A drone's landing gear clamps onto a square cross beam, and this is the lower half of the clamp. The beam is 20 × 20 mm with 2.5 mm corners; take its axis as datum. The upper half is 44 mm wide and 8 mm thick, and its ears end 1 mm above the axis. It has M4 threads at 16.5 mm to each side.

Thumb screws come up through your part, with heads 8 mm across and 13 mm high. The camera slides past 28.5 mm below the axis and must clear those heads. In a 2 g landing the beam presses down on the part with 360 N. Four per aircraft make 400 a year, used outdoors.

Height is the tight dimension. The camera passes 28.5 mm down and the screw heads take 13 mm, so 15.5 mm remains. I make the saddle 14.5 mm high, which leaves 1 mm under the heads.

It is a U-shaped block, 44 mm wide and 8 mm thick, milled from 6061-T6 as a single outline. The pocket is 20.1 mm wide, so the beam drops in with 0.1 mm of play. Its 2 mm inside corners clear the beam's 2.5 mm ones. The ears end level with the beam's axis. The 1 mm gap to the upper half means that the screws squeeze the beam before the halves meet.

Under the beam, 4.5 mm of metal remains. Taking 360 N as spread over the beam's width, the floor bends with about 2,070 N mm on 27 mm³, or 77 MPa. The alloy yields near 275 MPa, but tightening the screws adds to the stress, so the clamp is to be tested. Turned by finger with about 0.2 N m, each M4 screw pulls some 250 N, and the pair alone bends the floor with about 2,875 N mm, or 106 MPa. A landing adds only part of its 77 MPa, because it also eases the beam off the upper half. Even if it adds in full, the floor sees about 183 MPa, and the 92 MPa left below the yield is for a firmer hand. A 3 mm floor would give the camera 1.5 mm more room, but the screws alone would bring it to 240 MPa, and the 35 MPa left would be too little for a landing. Two 4.5 mm holes pass the screws.

The part in build123d (millimetres):

```python
"""Beam saddle."""

from build123d import *

M4_CLEAR = 4.5
BOND = 0.1  # play of a bonded or pinched tube
BEAM = 20
CLAMP_T = 8
CLAMP_W = 44
CLAMP_SCREW = 16.5
SADDLE_H = 14.5  # leaves a 4.5 mm floor, which bears the screws' pull and a landing together


def whole(half):
    """A closed outline from its right half."""
    return half + [(-x, y, r) for x, y, r in reversed(half)]


def rounded(corners):
    """A face through corners (x, y, radius)."""
    with BuildSketch(mode=Mode.PRIVATE) as face:
        with BuildLine():
            Polyline([corner[:2] for corner in corners], close=True)
        make_face()
        for x, y, radius in corners:
            if radius:
                fillet(face.vertices().sort_by_distance((x, y, 0))[0], radius)
    return face.sketch if face.face().normal_at().Z > 0 else Sketch([-face.face()])


def facing(origin, normal):
    return Location(Plane(origin, z_dir=normal))


half, ear = BEAM / 2, CLAMP_W / 2
with BuildPart() as saddle:
    extrude(rounded(whole([(half + BOND / 2, -half, 2), (half + BOND / 2, 0, 0), (ear, 0, 1), (ear, -SADDLE_H, 1)])), CLAMP_T / 2, both=True)
    with Locations(*(facing((way * CLAMP_SCREW, 0, 0), (0, 1, 0)) for way in (1, -1))):
        Hole(M4_CLEAR / 2)

result = saddle.part
```
